Mounting for the electronics in a robot's front bay; 500 a year.
- Datum: bay floor, centre line, and the plane of two bosses on the wall behind. Seen from the front, x is positive to the right.
- Fixings: M5 threads in the bosses at x = ±84, 119 mm up; M5 threads in the floor at x = ±70, 19 mm ahead of the boss plane.
- Two circuit boards, 76 x 94, centred at x = ±52, 63 up; M3 holes at ±33 and ±42 about each centre. Pins stick out behind them.
- Computer, 850 g, at x = 28, 176 up; M4 on 80 x 108.
- Loudspeaker at x = -62, 176 up; two M4, 58 apart vertically.
- Motor leads come through the wall at x = 0, 32 up, in a 25 mm grommet.
- Room: 210 wide, 242 high. Up to 65 above the floor, the caster housings in the side walls narrow it to 185 at the boss plane. Cables must pass at both sides.

Everything here faces forward and weighs little more than 1 kg, so one upright sheet can carry it. I make it from 3 mm 5052-H32, laser cut with a single bend.

The foot points forward, where its two floor screws can be reached with the bay still empty. Two more screws hold the upright to the wall at mid-height, so it doesn't stand on its bend alone.

At 182 mm wide it leaves 14 mm on each side for cables above the caster housings. Beside the housings only 1.5 mm is left, so the cables must pass higher up. It is 238 mm high, 4 mm short of the limit.

Boards and units are fitted and changed from the front, where no one can hold a nut behind. The plate therefore has holes for pressed-in fasteners: eight of 4.2 mm for the boards' M3 standoffs, which also keep the pins off the metal, and six of 5.4 mm for M4 nuts. The motor leads pass low on the centre line, through a 25 mm hole for the grommet.

CAD program (FreeCAD, mm):

```python
"""Controller plate, in the robot's coordinates.

The front is -x, the bay floor is at z = 50 and the boss plane at x = -275; the brief's x runs toward -y.
"""

import math
import FreeCAD as App
import Part
from FreeCAD import Vector

frame_wall = 8
floor_low = 42
floor_z = floor_low + frame_wall
end_grommet_z = 82
grommet_d = 25
bay_t, bay_half, bay_top, bay_screws = 3, 91, 288, [(-294, -70), (-294, 70)]
bay_x = -278
wall_screw_z = 169
wall_screws = [(-84, wall_screw_z), (84, wall_screw_z)]
carrier_spots = [(-52, 113), (52, 113)]
carrier_holes = [(x, y) for x in (-33, 33) for y in (-42, 42)]
computer_at, computer_pitch, speaker_at, speaker_pitch = (28, 226), 108, (-62, 226), 58
clear = {3: 3.4, 4: 4.5, 5: 5.5, 6: 6.6, 8: 9, 10: 11}
clinch_hole = {3: 4.2, 4: 5.4}


def about(middle, size):
    return middle - size / 2, middle + size / 2


def folded(front, back, low, top, t, r):
    """The section of an upright sheet with a foot toward -x, bent to an inner radius r."""
    x, z = back - t - r, low + t + r  # the bend's centre

    def point(px, pz):
        return Vector(px, -bay_half, pz)

    def crown(radius):
        return point(x + radius * math.cos(math.pi / 4), z - radius * math.sin(math.pi / 4))

    edges = [
        Part.LineSegment(point(front, low), point(x, low)),
        Part.Arc(point(x, low), crown(r + t), point(back, z)),
        Part.LineSegment(point(back, z), point(back, top)),
        Part.LineSegment(point(back, top), point(back - t, top)),
        Part.LineSegment(point(back - t, top), point(back - t, z)),
        Part.Arc(point(back - t, z), crown(r), point(x, low + t)),
        Part.LineSegment(point(x, low + t), point(front, low + t)),
        Part.LineSegment(point(front, low + t), point(front, low)),
    ]
    return Part.Face(Part.Wire([edge.toShape() for edge in edges]))


def across(at, pitch):
    return [(at[0], y) for y in about(at[1], pitch)]


def bay_holes(d, at):
    """Cutters through the controller plate's face; x runs toward -y and y is the height."""
    return [Part.makeCylinder(d / 2, bay_t + 2, Vector(bay_x - 1, -x, y), Vector(1, 0, 0)) for x, y in at]


carrier_screws = [(a + x, b + y) for a, b in carrier_spots for x, y in carrier_holes]
computer_screws = [(x, y) for x in about(computer_at[0], 80) for y in about(computer_at[1], computer_pitch)]
speaker_screws = across(speaker_at, speaker_pitch)

plate = folded(bay_x - 24, bay_x + bay_t, floor_z, bay_top, bay_t, 4).extrude(Vector(0, 2 * bay_half, 0))
holes = [Part.makeCylinder(clear[5] / 2, bay_t + 2, Vector(x, y, floor_z - 1)) for x, y in bay_screws]
holes += bay_holes(clinch_hole[3], carrier_screws)
holes += bay_holes(clinch_hole[4], computer_screws + speaker_screws)
holes += bay_holes(clear[5], wall_screws)
holes += bay_holes(grommet_d, [(0, end_grommet_z)])
plate = plate.cut(holes)

result = plate
Part.show(result)
```
